Three parallel beams carry the slats of each welding table module. All three are to be the same part, 900 a year, from a shop without forming tools of its own.

Datum: mid-length, top face.

- Slat lines cross at ±100, ±300, ±500 and ±700 mm. Each has an M12 screw with an M10 levelling stud 50 mm either side, along the beam. Their threads are in a bar 128 x 38 x 12 mm, flat under the top. The studs are turned from below with a key.
- 60 mm square cross tubes carry the beam at ±600 mm, their tops 30 mm below the datum. They must stay whole.
- A third such tube crosses at 0, at the same height. It may be slotted.
- Load: 7.48 kN, shared equally by the eight lines.
- Room: 780 mm either way along the beam; at the cross tubes 104 mm wide and 68 mm deep, welds included.

It works indoors, among sparks and dust.

The studs are turned from below, which rules out a closed tube. I fold a hat section from 5 mm S235: 60 mm across the top, 61 mm deep, with lips flared at 45° to 91 mm overall. The lips put steel low down, where it adds most to bending strength.

Half the load on each cross tube gives 3,740 x 600 − 935 x 1,600 = 748 Nm at mid-span. Over 9,380 mm³ that is 80 MPa, against 141 allowed. The beam therefore stays whole there, and the middle tube is slotted for it. At ±600 mm, where the moment is small, saddles 61 mm wide let the cross tubes through and leave 30 mm of beam above them.

Inside radii of 5 mm leave a flat of 40 mm under the top for the 38 mm threaded bars. The length of 1,550 mm takes the last studs, 25 mm from each end.

Holes and saddles are laser-cut in the flat. A press brake makes all four bends with one radius, and the welded frame is powder coated.

CAD program (FreeCAD, mm):

```python
"""Beam. Hat section with flared lips, whole across its span. Its saddles are welded to the cross tubes down to the lips' tips, with a fillet of 4."""

import math

import FreeCAD as App
import Part
from FreeCAD import Vector

SLAT_PITCH, SLATS_A_MODULE = 200, 8
CLEAR_M10 = 11
CLEAR_M12 = 13.5
TUBE = 60
TUBE_RADIUS = 8
SHEET = 5
WELD_PLAY = 1
BEAM_LENGTH = 1550
BEAM_WIDTH = 60
BEAM_DEPTH = 40
BEND_RADIUS, LIP, LIP_ANGLE = 5, 20, 45
LIP_CORNER = 5
STUD_PITCH = 100
CROSS_PITCH, CROSS_DROP = 600, 60
SLAT_XS = [(i - (SLATS_A_MODULE - 1) / 2) * SLAT_PITCH for i in range(SLATS_A_MODULE)]
STUD_XS = [x + s * STUD_PITCH / 2 for x in SLAT_XS for s in (-1, 1)]
CROSS_XS = (-CROSS_PITCH, CROSS_PITCH)


def bend(y, z, radius, start, end):
    """Arc about (y, z) in the YZ plane, as its start, middle and end points."""
    angles = [math.radians(a) for a in (start, (start + end) / 2, end)]
    return [Vector(0, y + radius * math.cos(a), z + radius * math.sin(a)) for a in angles]


def beam_line(depth):
    """Line of half the hat section, at a depth into the sheet, from its top outward: top, corner, side, flare, lip."""
    corner = bend(BEAM_WIDTH / 2 - SHEET - BEND_RADIUS, -SHEET - BEND_RADIUS,
                  BEND_RADIUS + SHEET - depth, 90, 0)
    flare = bend(BEAM_WIDTH / 2 + BEND_RADIUS, -BEAM_DEPTH,
                 BEND_RADIUS + depth, 180, 180 + LIP_ANGLE)
    angle = math.radians(LIP_ANGLE)
    top = Vector(0, 0, -depth)
    tip = flare[2] + Vector(0, math.sin(angle), -math.cos(angle)) * LIP
    edges = [
        Part.LineSegment(top, corner[0]).toShape(),
        Part.Arc(*corner).toShape(),
        Part.LineSegment(corner[2], flare[0]).toShape(),
        Part.Arc(*flare).toShape(),
        Part.LineSegment(flare[2], tip).toShape(),
    ]
    return edges, top, tip


outer, outer_top, outer_tip = beam_line(0)
inner, inner_top, inner_tip = beam_line(SHEET)
section = Part.Face(Part.Wire(
    outer
    + [Part.LineSegment(outer_tip, inner_tip).toShape()]
    + inner[::-1]
    + [Part.LineSegment(inner_top, outer_top).toShape()]
))
section.translate(Vector(-BEAM_LENGTH / 2, 0, 0))
half = section.extrude(Vector(BEAM_LENGTH, 0, 0))
beam = half.fuse(half.mirror(Vector(0, 0, 0), Vector(0, 1, 0))).removeSplitter()

# Corners of the lips, at both ends of the beam
across = [e for e in beam.Edges if abs(e.CenterOfMass.x) > BEAM_LENGTH / 2 - 0.01]
reach = max(abs(e.CenterOfMass.y) for e in across)
beam = beam.makeFillet(LIP_CORNER, [e for e in across if abs(e.CenterOfMass.y) > reach - 0.01])

cuts = []
opening = TUBE + WELD_PLAY
for x in CROSS_XS:
    saddle = Part.makeBox(
        opening, 2 * BEAM_WIDTH, opening,
        Vector(x - opening / 2, -BEAM_WIDTH, -CROSS_DROP - WELD_PLAY / 2 - opening / 2),
    )
    along = [e for e in saddle.Edges if e.BoundBox.YLength > BEAM_WIDTH]
    cuts.append(saddle.makeFillet(TUBE_RADIUS, along))
for x in SLAT_XS:
    cuts.append(Part.makeCylinder(CLEAR_M12 / 2, 2 * SHEET, Vector(x, 0, -1.5 * SHEET)))
for x in STUD_XS:
    cuts.append(Part.makeCylinder(CLEAR_M10 / 2, 2 * SHEET, Vector(x, 0, -1.5 * SHEET)))

result = beam.cut(cuts).removeSplitter()
Part.show(result)
```
